Behind the sliding bumper face of a robotic mower, this carrier guides the face and passes 300 N of impact to the frame; sizes are mm from the ground under the front axle's middle, with y ahead. The frame's four screw seats lie at y 104, x ±45, z 112 and 133, the upper two under a 2.5 mm tab of the nose; the face is 444 wide and spans z 79 to 144 at its ends, which reach back to y 136, but between x ±150 it stops at y 149, where it spans z 84 to 139. Inside it, two guide bosses end at y 152 and two ribs at y 148; it slides back 24 on two 8 mm shoulder screws at x ±112, z 112, each inside a 21 mm spring that is 53 long at rest, with its rear seat at y 110. Hall switches at x ±72, z 112, each with an ear screw at x ±59, must see the face's magnets at x ±87, and the steered front tyres sweep to y 100; it lives outdoors, and 10,000 are made a year.

All its neighbours approach from the front or the rear, so I shape it to leave a mould in that direction without slides. ASA stands the sun, since the part stays visible.

The core is a channel with a 3 mm front wall at y 124. Lips reach forward from it above and below, and the face slides between them. Horns at both ends hood the tips of the face. The back ends at y 107, 7 mm clear of the tyres, and only the screw posts go further.

Each spring sits in a cup 14 mm deep. A post inside the spring meets the face's boss after 24 mm, so the coils never take the final blow.

The guide holes are slots, 8.3 mm high and about 10 mm wide. They hold the face's height but let it swing when only a corner is hit. Windows in the front wall bring magnets and switches together.

The model, in CadQuery:

```python
"""Bumper carrier. Here y runs to the rear, so the brief's y 104 is -104."""

import math
import cadquery as cq


def both(points):
    """Each point and its mirror image across the middle."""
    return [(s * p[0], *p[1:]) for p in points for s in (1, -1)]


def symmetric(half):
    """A closed outline from its left half."""
    return [*half, *((-x, y) for x, y in reversed(half) if x)]


WALL, THIN, DRAFT = 3, 2.5, 1
BIG_HOLE = 4.6
SMALL_PILOT = 2.3
SMALL_BOSS = 6.2
CARRIER_SCREWS = [(45, 112), (45, 133)]
FRAME_FRONT_SEAT = -104
BUMPER_Y = -166
BUMPER_RIM = -136
BUMPER_Z = (79, 144)
BUMPER_TRAVEL = 24  # the face slides into the carrier
CARRIER_Y, CARRIER_BACK, CARRIER_X, CARRIER_LIP = -124, -107, 147, -144
BUMPER_GUIDE, GUIDE_BOSS_Y, SPRING_SEAT_Y = (112, 112), BUMPER_Y + 14, CARRIER_BACK - WALL
BUMPER_SENSOR = (72, 112)
BUMPER_MAGNET = (87, 112)
HALL_EAR = 13


def along_y(height):
    """Workplane in x, z; heights are -y."""
    return cq.Workplane("XZ", origin=(0, -height, 0))


def pins(d, places, z0, z1, draft=0):
    """Cylinders, or cones that have the diameter d at z0 and narrow toward z1."""
    high = abs(z1 - z0)
    way = cq.Vector(0, 0, z1 - z0)
    if draft:
        tip = d / 2 - high * math.tan(math.radians(draft))
        pin = cq.Solid.makeCone(d / 2, tip, high, dir=way)
    else:
        pin = cq.Solid.makeCylinder(d / 2, high, dir=way)
    return along_y(z0).pushPoints(places).eachpoint(lambda loc: pin.moved(loc), True)


def slab(x0, x1, y0, y1, z0, z1):
    return cq.Workplane(origin=(x0, y0, z0)).box(x1 - x0, y1 - y0, z1 - z0, centered=False)


def facet(a, b, c, inside):
    """The plane through three corners, as a point and the normal that looks away from inside."""
    a, b, c = cq.Vector(a), cq.Vector(b), cq.Vector(c)
    normal = (b - a).cross(c - a).normalized()
    return a, normal if normal.dot(a - cq.Vector(inside)) > 0 else normal * -1


def bound(point, normal):
    return cq.Vector(point), cq.Vector(normal).normalized()


def flipped(planes):
    return [(cq.Vector(-p.x, p.y, p.z), cq.Vector(-n.x, n.y, n.z)) for p, n in planes]


def faceted(planes, inset=0):
    """The convex body behind all the planes, each moved in by inset."""
    body = slab(-900, 900, -900, 1200, -600, 900)
    for point, normal in planes:
        plane = cq.Plane(origin=point - normal * inset, normal=normal)
        body = body.cut(cq.Workplane(plane).rect(5000, 5000).extrude(3000))
    return body


def level(z, way=1):
    return bound((0, 0, z), (0, 0, way))


def posts(body, places, root, tip):
    """Add hollow posts with a screw's seat in the tip."""
    way = math.copysign(1, tip - root)
    mouth = root - way * WALL
    grow = lambda z: 2 * abs(tip - z) * math.tan(math.radians(DRAFT))
    return (
        body.union(pins(14 + grow(root), places, root, tip, DRAFT))
        .cut(pins(9.5 + grow(mouth), places, mouth, tip - way * WALL, DRAFT))
        .cut(pins(BIG_HOLE, places, tip - way * WALL, tip))
    )


def carrier_beam(inset):
    (low, top), y = BUMPER_Z, CARRIER_Y
    half = [bound((CARRIER_X, y, 0), (1, -0.03, 0))]
    return faceted([bound((0, y, 0), (0, -1, 0)), bound((0, y, low), (0, -0.03, -1)), bound((0, y, top), (0, -0.03, 1)),
                    *half, *flipped(half), bound((0, -80, 0), (0, 1, 0))], inset)


def carrier_horn(inset):
    """The hood over an end of the face."""
    y, mid = BUMPER_RIM + 1, (190, -120, 112)
    return faceted([facet((0, y, 148), (1, y, 148), (0, -105, 154), mid), facet((226.5, y, 90), (226.5, y, 140), (237, -105, 150), mid),
                    facet((CARRIER_X, CARRIER_Y, BUMPER_Z[1]), (163, y, 148), (174, -105, 154), mid),
                    bound((0, -150, 0), (0, -1, 0)), bound((0, -80, 0), (0, 1, 0)), level(60, -1)], inset)


def horn_pocket(grow, back):
    """The room that an end of the face slides into."""
    y = BUMPER_RIM + 1
    walls = [bound((0, y, 145.3), (0, 0.012, 1)), bound((223.5, y, 0), (1, 0.012, 0)), bound((163, y, 145.3), (-0.3, 0.012, 1))]
    return faceted([*walls, bound((0, back, 0), (0, 1, 0)), bound((0, -150, 0), (0, -1, 0)),
                    bound((100, 0, 0), (-1, 0, 0)), level(50, -1)], -grow)


def make_bumper_carrier():
    (low, top), guides, (x, z) = BUMPER_Z, both([BUMPER_GUIDE]), BUMPER_SENSOR
    front, back = -CARRIER_Y, -CARRIER_Y - WALL
    keep = faceted([bound((0, BUMPER_RIM + 1, 0), (0, -1, 0)), bound((0, BUMPER_RIM, low), (0, -0.03, -1)),
                    bound((CARRIER_X - 1.5, CARRIER_Y, 0), (-1, -0.03, 0))])
    coring = carrier_horn(2).cut(horn_pocket(2, -70)).intersect(
        slab(165, 250, CARRIER_Y, 0, 0, 200).union(slab(222, 250, CARRIER_Y - 5, 0, 0, 146))
    )
    horn = carrier_horn(0).cut(horn_pocket(0, SPRING_SEAT_Y)).cut(coring).intersect(keep)
    lip = (
        cq.Workplane(origin=(0, 0, 60))
        .polyline(symmetric([(CARRIER_X - 4, CARRIER_LIP), (CARRIER_X + 1, CARRIER_LIP + 5), (CARRIER_X + 2, CARRIER_Y + 2)]))
        .close()
        .extrude(100)
    )

    carrier = carrier_beam(0).union(horn).union(horn.mirror("YZ")).cut(carrier_beam(WALL))
    for at in (low, top - WALL):
        plate = along_y(front).center(0, at + WALL / 2).rect(2 * CARRIER_X, WALL).extrude(-CARRIER_LIP - front, taper=DRAFT)
        carrier = carrier.union(plate.intersect(lip))
    carrier = carrier.cut(
        cq.Workplane("YZ")
        .polyline([(-121, 60), (CARRIER_BACK, 95), (CARRIER_BACK, 170), (-70, 170), (-70, 60)])
        .close()
        .extrude(300, both=True)
    )

    carrier = posts(carrier, both(CARRIER_SCREWS[:1]), front - 1, -FRAME_FRONT_SEAT)
    carrier = posts(carrier, both(CARRIER_SCREWS[1:]), front - 1, -FRAME_FRONT_SEAT + THIN)

    carrier = carrier.union(pins(28.4, guides, back, -CARRIER_BACK, DRAFT))  # cups for the springs
    carrier = carrier.cut(pins(22.8, guides, front, -SPRING_SEAT_Y, DRAFT))
    carrier = carrier.union(pins(15, guides, -SPRING_SEAT_Y, -GUIDE_BOSS_Y - BUMPER_TRAVEL, DRAFT))
    # slots: the face swings when a corner is hit
    carrier = carrier.cut(
        along_y(-CARRIER_BACK)
        .pushPoints(guides)
        .slot2D(2 * (0.8 + 4.15), 2 * 4.15)
        .extrude(front + 5 + CARRIER_BACK, taper=-0.6)
    )

    x0, x1 = x - 8.5, BUMPER_MAGNET[0] + 7.5
    carrier = carrier.cut(
        along_y(back).pushPoints(both([((x0 + x1) / 2, z)])).rect(x1 - x0, 13).extrude(WALL).edges("|Y").fillet(1)
    )

    # screw bosses, with their pilot holes
    ears = both([(x - HALL_EAR, z)])
    root = SMALL_BOSS + 2 * 7 * math.tan(math.radians(DRAFT))
    carrier = carrier.union(pins(root, ears, front, front + 7, DRAFT))
    return carrier.cut(pins(SMALL_PILOT, ears, back, front + 7))


result = make_bumper_carrier()
```
